A pyrometer is focused by moving its front lens from the rear. This part carries the lens past fixed optics. Lengths run forward from the optical tube's rear face, with the lens fully back.

- The aluminium tube has a 32 mm bore and ends at 76.5 mm. Beyond it there is 34 mm of bore up to 92.5 mm.
- The lens moves 6 mm forward without turning.
- A rotating M22 × 1.5 male thread at 9-21.5 mm drives it. The ring behind that thread ends at 6.5 mm.
- A fixed splitter holder, 22.8 mm wide, spans the bore at 22-56 mm; its rear 2.5 mm is only 20 mm across. It is fitted from the side.
- A fixed 2 mm pin at 70.5 mm reaches in to 14.7 mm from the axis.
- The lens is 25 mm across, 6.7 mm thick at the edge, with its rear at 74 mm. An M27 × 0.75 ring, 4.5 mm long, retains it.
- The light cone is 18.3 mm wide at the lens.
- Reflections must be low.
- 1,000 a year.

The drive is behind the fixed splitter holder and the lens is in front of it, so the slide must reach past. A through slot, 23 mm wide and 44.5 mm long, leaves two solid cheeks about 4.5 mm thick. The holder can be laid in from the side, and at full travel it still has 1 mm behind it.

The slide is turned from brass, which runs well in an aluminium bore and grows slightly less with heat, so the fit does not tighten as both warm. It is blackened against reflections. At 31.95 mm it has 0.05 mm of play. At least 62 mm stays in the bore, so tilt is at most about 0.05/62 = 0.8 mrad.

The M22 × 1.5 thread covers the stroke in four turns and locks itself. A slot 8 mm long and 2.3 mm wide takes the 2 mm pin: it prevents turning and stops both ends after 6 mm.

The lens sits in a 25.1 mm seat. The 20.5 mm bore behind it clears the light cone.

The model, in FreeCAD:

```python
"""Objective slide.

Z runs forward from the slide's own rear face, which lies 7 mm ahead of the optical tube's rear face with the lens fully back.
Names in _Z are places on the instrument, counted from a point 10.5 mm ahead of the tube's rear face.
"""

import FreeCAD as App
import Part
from FreeCAD import Vector

EDGE = 0.5  # broken edge
PLAY = 0.05  # sliding fits, taken off the shaft
SLIP = 0.1  # spigots and glass seats
RELIEF = 1.5
TUBE_BORE = 32
STROKE, FOCUS_M, FOCUS_PITCH = 6, 22, 1.5  # from infinity to 0.47 m
SLIDE_Z, SLIDE_L, NUT_L, SLIDE_BORE = -3.5, 78.5, 8, FOCUS_M - FOCUS_PITCH
FORK_W, FORK_END_Z, FORK_R = 23, 49, 3.5
KEY_Z = 60
KEY_SEAT = 20.2
KEY_L = 4
DOG_D = 2
DOG_L = 1.5
KEY_PLAY = 0.3
KEY_FLOOR = KEY_SEAT - KEY_L - DOG_L - KEY_PLAY
LENS_D = 25
LENS_Z = 63.5
LENS_EDGE = 6.7
LENS_M = 27


def section(*corners):
    """Half section of a round piece: corners are (diameter, z) or (diameter, z, chamfer)."""
    points = [Vector(c[0] / 2, 0, c[1]) for c in corners]
    outline = []
    for i, corner in enumerate(corners):
        point = points[i]
        if len(corner) == 3:
            for other in (points[i - 1], points[(i + 1) % len(points)]):
                outline.append(point + (other - point).normalize() * corner[2])
        else:
            outline.append(point)
    return Part.Face(Part.makePolygon(outline + outline[:1]))


d, seat, fork = TUBE_BORE - PLAY, LENS_Z - SLIDE_Z, FORK_END_Z - SLIDE_Z - NUT_L
thread, nut = seat + LENS_EDGE - RELIEF, NUT_L + FORK_R + EDGE
body = section((FOCUS_M, 0), (d, 0, EDGE), (d, SLIDE_L, EDGE), (LENS_M, SLIDE_L), (LENS_M, thread), (LENS_D + SLIP, thread),
               (LENS_D + SLIP, seat), (SLIDE_BORE, seat), (SLIDE_BORE, nut), (FOCUS_M, nut))
body = body.revolve(Vector(0, 0, 0), Vector(0, 0, 1), 360)

# passes the splitter holder
window = Part.makeBox(2 * TUBE_BORE, FORK_W, fork, Vector(-TUBE_BORE, -FORK_W / 2, NUT_L))
window = window.makeFillet(FORK_R, [e for e in window.Edges if e.BoundBox.XLength > TUBE_BORE])

# key slot, stops both ends of the stroke
r = (DOG_D + KEY_PLAY) / 2
mid = KEY_Z - STROKE / 2 - SLIDE_Z
half = (STROKE + DOG_D) / 2
low, high = mid - half + r, mid + half - r
x = -KEY_FLOOR
slot = Part.Wire([
    Part.LineSegment(Vector(x, r, low), Vector(x, r, high)).toShape(),
    Part.Arc(Vector(x, r, high), Vector(x, 0, high + r), Vector(x, -r, high)).toShape(),
    Part.LineSegment(Vector(x, -r, high), Vector(x, -r, low)).toShape(),
    Part.Arc(Vector(x, -r, low), Vector(x, 0, low - r), Vector(x, r, low)).toShape(),
])
slot = Part.Face(slot).extrude(Vector(-2 * TUBE_BORE, 0, 0))

result = body.cut(window).cut(slot).removeSplitter()
Part.show(result)
```
